- Takes the force of a robot's push handle past a thin rear panel and into the frame's roof.
- Datum: inner face of the 1.5 mm rear panel, centreline, level with the handle's two M6 screws. These come through the panel at ±80 mm, from outside.
- The roof has a downward lip whose outer face stands 56 mm ahead of the datum. It holds M5 nuts at ±80 mm, 40 mm below the datum, reached from the rear while the panel is off.
- The panel is fitted after this part.
- Load: 150 N push or pull on the handle, at worst 195 mm from the centreline.
- 150 a year.

The two faces are parallel, 56 mm apart and at different heights, so a Z-shaped piece joins them: a leg up behind the panel, a web across, and a leg down over the roof's lip. Both bends are straight and the blank is a rectangle, which suits laser and brake.

The handle's screws arrive from outside once the panel has closed the space, so the upper leg carries M6 clinch nuts. The lower leg has plain 5.5 mm holes, as a key still reaches those.

A push at the handle's end loads the nearer screw with 150 × 275/160 = 258 N. 40 mm lower, at the roof's screw, that bends the leg with 10.3 N m. Counting half the 200 mm width less the hole, 3 mm of 5052 aluminium sees about 73 MPa against a yield of 193. The panel is only clamped between post and bracket and need carry none of the bending.

CAD program (build123d, mm):

```python
"""Handle bracket. Leads a push or pull on the handle past the thin rear panel, into the roof.

Drawn in its place in the robot, whose origin is on the floor under the middle of the base: x points to the rear, z up.
The brief's datum lies at (276.5, 0, 1220)."""

import math
from build123d import *

SKIN = 1.5  # aluminium cabinet panels
SIDES = (-1, 1)
CABINET_X1 = 278
SEAM_X0 = -222
SEAM_X1 = 220
SLOPE, EAVES_Z = 7.3, 1244  # the top edge's slope, and its height at x = 0
TRIM_W = 31
TRIM_TOP = 1198
HANDLE_X = 311
HANDLE_POST_Y = 80
PLATE = 3
POST = 30
POST_Y = 135
POST_X = (SEAM_X0 + SKIN + POST / 2, SEAM_X1 - SKIN - POST / 2)
HANDLE_SCREW_Z = 1180
ROOF_T = 2
ROOF_TOP = 1197
ROOF_SCREW_Z = 1177
CLINCH = {3: (4.2, 6.3, 1.5), 4: (5.4, 7.9, 2), 5: (6.4, 8.7, 2), 6: (8.7, 11, 4)}  # self-clinching nuts: hole, body, height
X, Y, Z = Vector(1, 0, 0), Vector(0, 1, 0), Vector(0, 0, 1)
CUT = Mode.SUBTRACT


def tan(degrees):
    return math.tan(math.radians(degrees))


def rounded_path(points, radii, closed=False):
    """Lines and arcs through the points; each corner is rounded by its radius."""
    stops, edges = [], []
    for k, (p, r) in enumerate(zip(points, radii)):
        if not r or not closed and k in (0, len(points) - 1):
            stops.append((p, None, p))
            continue
        back, on = (points[k - 1] - p).normalized(), (points[(k + 1) % len(points)] - p).normalized()
        half = math.radians(back.get_angle(on)) / 2
        stops.append((p + back * (r / math.tan(half)), p + (back + on).normalized() * (r / math.sin(half) - r), p + on * (r / math.tan(half))))
    for k, (a, mid, b) in enumerate(stops):
        if mid is not None:
            edges.append(Edge.make_three_point_arc(a, mid, b))
        ahead = stops[(k + 1) % len(stops)][0]
        if (closed or k + 1 < len(stops)) and (ahead - b).length > 1e-6:
            edges.append(Edge.make_line(b, ahead))
    return edges


def trace(*corners, closed=False):
    """A flat wire through corners (x, y) or (x, y, radius)."""
    return Wire(rounded_path([Vector(*c[:2]) for c in corners], [c[2] if len(c) > 2 else 0 for c in corners], closed))


def outline(*corners):
    """A flat face with those corners."""
    face = Face(trace(*corners, closed=True))
    return face if face.normal_at().Z > 0 else -face


def strip(t, *corners):
    """Section of a bent sheet. The corners lie on one face, the metal is to their left; a third number is the inside radius, else t."""
    points = [Vector(*c[:2]) for c in corners]
    lefts = [Z.cross(b - a).normalized() for a, b in zip(points, points[1:])]
    near, far = [], []
    for k, (p, c) in enumerate(zip(points, corners)):
        a, b = lefts[max(k - 1, 0)], lefts[min(k, len(lefts) - 1)]
        q, r, turn = p + (a + b) * (t / (1 + a.dot(b))), c[2] if len(c) > 2 else t, a.cross(b).Z
        radii = (0, 0) if abs(turn) < 1e-9 else (r + t, r) if turn > 0 else (r, r + t)
        near.append((p.X, p.Y, radii[0]))
        far.append((q.X, q.Y, radii[1]))
    return outline(*near, *far[::-1])


def along_y(face, y0, y1, mode=Mode.ADD):
    """Extrudes a face drawn in (x, z)."""
    extrude(Plane.XZ.offset(-y0) * face, amount=y1 - y0, dir=Y, mode=mode)


def rods(points, d, way, length, mode=Mode.ADD):
    """Cylinders that start at the points."""
    add([Solid.make_cylinder(d / 2, length, Plane(p, z_dir=way)) for p in points], mode=mode)


def holes(points, d, way, depth):
    rods(points, d, way, depth, CUT)


def eaves(x, z=EAVES_Z):
    """A point on a line that rises to the rear by SLOPE; z is its height at x = 0."""
    return x, z + x * tan(SLOPE)


HANDLE_POSTS = [(CABINET_X1, s * HANDLE_POST_Y, eaves(HANDLE_X - 18, TRIM_TOP - TRIM_W / 2)[1]) for s in SIDES]
ROOF_SCREWS = [(x + a * (POST / 2 + ROOF_T), s * POST_Y, ROOF_SCREW_Z) for x, a in zip(POST_X, SIDES) for s in SIDES]
BRACKET_SCREWS = [(ROOF_SCREWS[-1][0], s * HANDLE_POST_Y, HANDLE_SCREW_Z) for s in SIDES]

face, foot, web = CABINET_X1 - SKIN - PLATE, BRACKET_SCREWS[0][0], ROOF_TOP + 1
with BuildPart() as bracket:
    along_y(strip(PLATE, (face, HANDLE_POSTS[0][2] + 12), (face, web), (foot, web), (foot, HANDLE_SCREW_Z - 12)), -HANDLE_POST_Y - 20, HANDLE_POST_Y + 20)
    holes(HANDLE_POSTS, CLINCH[6][0], -X, SKIN + PLATE)
    holes(BRACKET_SCREWS, 5.5, X, PLATE)

result = bracket.part
```
